This is the body of a floor-standing control cabinet: back, sides and the upright edges of the door opening. Floor and roof sheets, 600 x 245 x 1.5 mm, close it to 500 mm overall height. A gear panel, 540 x 440 mm, goes in through the door and hangs on the back by four M6 screws, 394 x 200 mm apart, the lower pair 181 mm above the base.

One side takes all the operator's connections: five 22 mm panel sockets, an M20 gland and a lockable isolator 64 mm square with screws at 48 mm. The other takes a 120 mm fan with screws at 105 mm, an M12 gland, an earth stud, and two door hinges centred 90 and 410 mm up. The contents weigh about 15 kg. Dust must stay out. 60 a year.

At 60 a year a folded sheet beats any tooling. One blank of 1.5 mm DC01 is laser-cut with all its holes and folded four times into back, two sides and two front lips, so no seam runs up the rear corners. It is 497 mm tall, which leaves 1.5 mm each for floor and roof. The cabinet is painted once it is welded.

The lips are 20 mm wide. They stiffen the free edges and still leave a 560 mm opening, 10 mm more on each side than the gear panel needs.

The connection side has five 22.5 mm holes and the gland's hole in two rows, 148 and 200 mm up, with the isolator above them at 350 mm, clear of the plugs. The opposite side has a 112 mm air hole for the fan. The hinge screws get 5.4 mm holes for clinch nuts, because 1.5 mm sheet is too thin to hold a thread.

The model, in CadQuery:

```python
"""Cabinet shell. Heights count from the cabinet's base, the underside of the floor sheet, at z = 0; the shell itself starts 1.5 mm above it."""

import cadquery as cq

SIDES = (-1, 1)
CABINET_W = 600
CABINET_D = 245
CABINET_H = 500
SHEET_T = 1.5
CABINET_LIP = 20
DOOR_GAP = 1
EXIT_AT = (-160, 130)
ISOLATOR_AT = (120, 350)
ISOLATOR_PITCH = 48
CONNECTORS = {"Pendant": ((200, 200), 36, 19), "Valve": ((74, 200), 22, 7), "Pedal": ((200, 148), 18, 4), "Pump": ((137, 148), 26, 4), "Turn": ((74, 148), 30, 10)}
MAINS_GLAND_AT, GLAND_D, BOND_GLAND_AT, BOND_GLAND_D = (137, 200), 20, (200, 280), 12
PANEL_HOLE = 22.5
PANEL_SCREWS = (394, 200)
PANEL_SCREW_Z = 281
FAN_AT = (110, 150)
FAN_PITCH = 105
VENT_D = 112
HINGE_Z = (90, 410)
HINGE_HOLES = (20, 30)
CLINCH_D = 5.4
SHELL_EARTH_AT = (205, 200)
STUD_D = 6


def grid_of(pitch, about=(0, 0)):
    return [(about[0] + i * pitch[0] / 2, about[1] + j * pitch[1] / 2) for i in SIDES for j in SIDES]


PANEL_STUDS = grid_of(PANEL_SCREWS, (0, PANEL_SCREW_Z))
HINGE_Y = CABINET_D + DOOR_GAP / 2
FRAME_SCREWS = [(HINGE_Y - HINGE_HOLES[0] / 2, z + e * HINGE_HOLES[1] / 2) for z in HINGE_Z for e in SIDES]
FAN_HOLES = grid_of((FAN_PITCH, FAN_PITCH), FAN_AT)

x = CABINET_W / 2

# Folded sheet, open at top and bottom, with the door opening between the lips
shell = (
    cq.Workplane("XY", origin=(0, 0, SHEET_T))
    .box(CABINET_W, CABINET_D, CABINET_H - 2 * SHEET_T, centered=(True, False, False))
    .edges("|Z")
    .fillet(2 * SHEET_T)
    .faces("|Z")
    .shell(-SHEET_T)
)
opening = cq.Workplane("XY", origin=(0, CABINET_D, 0)).box(
    CABINET_W - 2 * CABINET_LIP, 2 * CABINET_LIP, CABINET_H, centered=(True, True, False)
)

# Connectors, mains gland and isolator
left_holes = (
    cq.Workplane("YZ", origin=(-x, 0, 0))
    .pushPoints([at for at, _, _ in CONNECTORS.values()])
    .circle(PANEL_HOLE / 2)
    .pushPoints([MAINS_GLAND_AT])
    .circle(GLAND_D / 2 + 0.25)
    .pushPoints([ISOLATOR_AT])
    .circle(6)
    .pushPoints(grid_of((ISOLATOR_PITCH, ISOLATOR_PITCH), ISOLATOR_AT))
    .circle(2.25)
    .extrude(SHEET_T)
)

# Fan, bond gland, hinges and earth stud
right_holes = (
    cq.Workplane("YZ", origin=(x, 0, 0))
    .pushPoints([FAN_AT])
    .circle(VENT_D / 2)
    .pushPoints([BOND_GLAND_AT])
    .circle(BOND_GLAND_D / 2 + 0.25)
    .pushPoints(FAN_HOLES)
    .circle(2.25)
    .pushPoints(FRAME_SCREWS)
    .circle(CLINCH_D / 2)
    .pushPoints([SHELL_EARTH_AT])
    .circle(STUD_D / 2)
    .extrude(-SHEET_T)
)

# Mounting panel studs through the back
back_holes = cq.Workplane("XZ").pushPoints(PANEL_STUDS).circle(6.6 / 2).extrude(-SHEET_T)

result = shell.cut(opening).cut(left_holes).cut(right_holes).cut(back_holes)
```
